Tool slides on an underwater vehicle run up and down on upright rods, four to a vehicle and 120 a year, wet with sea water and without grease. A rod stands on a 5 mm deck in a reamed 8 mm hole, guides a plastic carriage 36 mm high with a 10 mm bore over 60 mm of travel from the deck upward, and has at its top a 15 mm washer for an M5 screw as the carriage's hard stop. The design load is a bump of 100 N on the axis of a tool 57 mm from the lead screw, which puts a tilting moment of 5.7 N·m on one rod.

The length follows from the stops: 60 mm of travel plus 36 mm of carriage is 96 mm above the deck. The diameter is 9.9 mm, for 0.1 mm of play in the bore.

At the foot a spigot of 7.97 mm fits the reamed hole with 0.03 mm, which sets the rod's place. It is 4.5 mm long, shorter than the deck is thick, so an M5 screw and washer from below pull the shoulder down on the deck. The top has the same M5 thread for the stop washer.

The tapped spigot is the weakest section. If it took the whole moment alone, it would see 5,700/42 = 136 MPa; 316 yields at about 200 MPa. This steel also runs wet without a coating that could wear off. The rod is turned, and its running surface ground.

The model, in FreeCAD:

```python
"""Guide rod."""

import FreeCAD as App
import Part
from FreeCAD import Vector

DECK_Z = 138
ROD_D = 10
ROD_PLAY = 0.1
CARRIAGE_T = 36
TRAVEL = 60
ROD_SPIGOT = (8, 4.5)
SPIGOT_PLAY = 0.03
CARRIAGE_Z = DECK_Z + TRAVEL
CARRIAGE_TOP = CARRIAGE_Z + CARRIAGE_T
FLIP = App.Rotation(Vector(1, 0, 0), 180)
PITCH = {2.5: 0.45, 3: 0.5, 4: 0.7, 5: 0.8, 6: 1, 8: 1.25, 10: 1.5, 12: 1.75}


def drilled(place, d, tap, depth):
    """What the drill and tap of a hole take away, into -z of place."""
    r = (d - PITCH[d]) / 2
    thread = Part.makeCylinder(d / 2, tap + 3, Vector(0, 0, -tap))
    core = Part.makeCylinder(r, depth - tap, Vector(0, 0, -depth))
    tip = Part.makeCone(0, r, 0.6 * r, Vector(0, 0, -depth - 0.6 * r))
    return thread.multiFuse([core, tip]).transformed(place.toMatrix())


GUIDE_L = CARRIAGE_TOP - DECK_Z
ROD_TAP = (5, 13, 17)  # thread, its length, depth drilled
SPIGOT_R, ROD_R = (ROD_SPIGOT[0] - SPIGOT_PLAY) / 2, (ROD_D - ROD_PLAY) / 2
GUIDE_TAPS = [
    App.Placement(Vector(0, 0, -ROD_SPIGOT[1]), FLIP),
    App.Placement(Vector(0, 0, GUIDE_L), App.Rotation()),
]

spigot = Part.makeCylinder(SPIGOT_R, ROD_SPIGOT[1], Vector(0, 0, -ROD_SPIGOT[1]))
spigot = spigot.makeChamfer(0.4, [e for e in spigot.Edges if e.BoundBox.ZMax < -ROD_SPIGOT[1] + 0.1])

rod = Part.makeCylinder(ROD_R, GUIDE_L)
rod = rod.makeChamfer(0.5, [e for e in rod.Edges if e.BoundBox.ZMin > GUIDE_L - 0.1])

rod = rod.fuse(spigot)
for place in GUIDE_TAPS:
    rod = rod.cut(drilled(place, *ROD_TAP))

result = rod.removeSplitter()
Part.show(result)
```
